- Sets the mist output of a disinfection robot by hand, often in gloves, over 300° of turn.
- It pushes onto a potentiometer's split, splined 6 mm shaft, whose own friction of about 0.02 N m holds the setting.
- Heights from the housing's face: front plate 2 mm, with a 15 mm hole; fixing nut 2.5 mm, 10 mm across flats; threaded bush, 7 mm diameter, 4 mm; shaft tip 12 mm. The shaft is split and splined over its last 6 mm.
- The front plate bears a fixed mark, 1.2 mm wide and 6 mm long, its middle 32 mm above the shaft's axis.
- The knob must not rub on the plate.
- Wiped with disinfectant daily.
- 300 a year.

For a gloved hand I choose 38 mm diameter and 13 mm height. The 0.02 N m then takes about 1 N at the rim.

The bore is 5.8 mm for a 6 mm shaft: the split end closes a little and its splines bite, so no grub screw is needed. The knob is to stand 0.7 mm off the front plate. The bore is 9.3 mm deep, so that the shaft's tip bottoms with the 0.7 mm still open. A 10 mm bore would end 0.7 mm beyond the tip, and nothing would stop the knob there: a push would close the whole gap, and it would rub on the plate. A recess 14 mm wide in the back clears the threaded bush, which stands higher than the plate. A depth of 2 mm would do for that, but would leave 7.3 mm of shaft in the bore. Only the last 6 mm of it is split, though: the 1.3 mm behind is solid and would stretch the bore by 0.2 mm, or 3.4%, where ABS yields at 2 to 3%. So the recess is 3.5 mm deep, which leaves 5.8 mm of shaft in the bore, all of it split.

At 300 a year a mould isn't worth having. The knob is turned from white ABS bar: bored and recessed from the back, parted off, then faced and given a 2 mm round on the front edge. The smooth outside wipes clean.

On a plain round knob nobody could see how far the mist is turned up. So a line 1.2 mm wide and 0.3 mm deep is milled into its front and filled with black paint. It runs in 11 mm from the rim; the round on the edge takes the first 1 mm, which leaves a line 10 mm long. The knob is pushed on with the shaft at mid-turn and the line toward the plate's mark.

The model, in build123d:

```python
"""Knob. Its back lies on z = 0, which is 2.7 mm from the housing's face once fitted; its front is up."""

from build123d import *

KNOB_D = 38
KNOB_H = 13
KNOB_EDGE_R = 2
KNOB_BORE, KNOB_BORE_L, KNOB_RECESS_D, KNOB_RECESS = 5.8, 9.3, 14, 3.5  # the shaft's tip bottoms in the bore; the recess clears its solid part
LINE_L, LINE_W, LINE_DEPTH = 11, 1.2, 0.3  # from the rim, where the edge's round takes the first 1 mm
STANDING = (Align.CENTER, Align.CENTER, Align.MIN)

with BuildPart() as knob:
    Cylinder(KNOB_D / 2, KNOB_H, align=STANDING)
    fillet(knob.edges().sort_by(Axis.Z)[-1], KNOB_EDGE_R)
    Cylinder(KNOB_RECESS_D / 2, KNOB_RECESS, align=STANDING, mode=Mode.SUBTRACT)
    Cylinder(KNOB_BORE / 2, KNOB_BORE_L, align=STANDING, mode=Mode.SUBTRACT)  # the split shaft's splines bite here
    with BuildSketch(Plane.XY.offset(KNOB_H)):  # the pointer, filled with black paint
        with Locations((0, (KNOB_D - LINE_L) / 2)):
            SlotOverall(LINE_L, LINE_W, rotation=90)
    extrude(amount=-LINE_DEPTH, mode=Mode.SUBTRACT)

result = knob.part
```
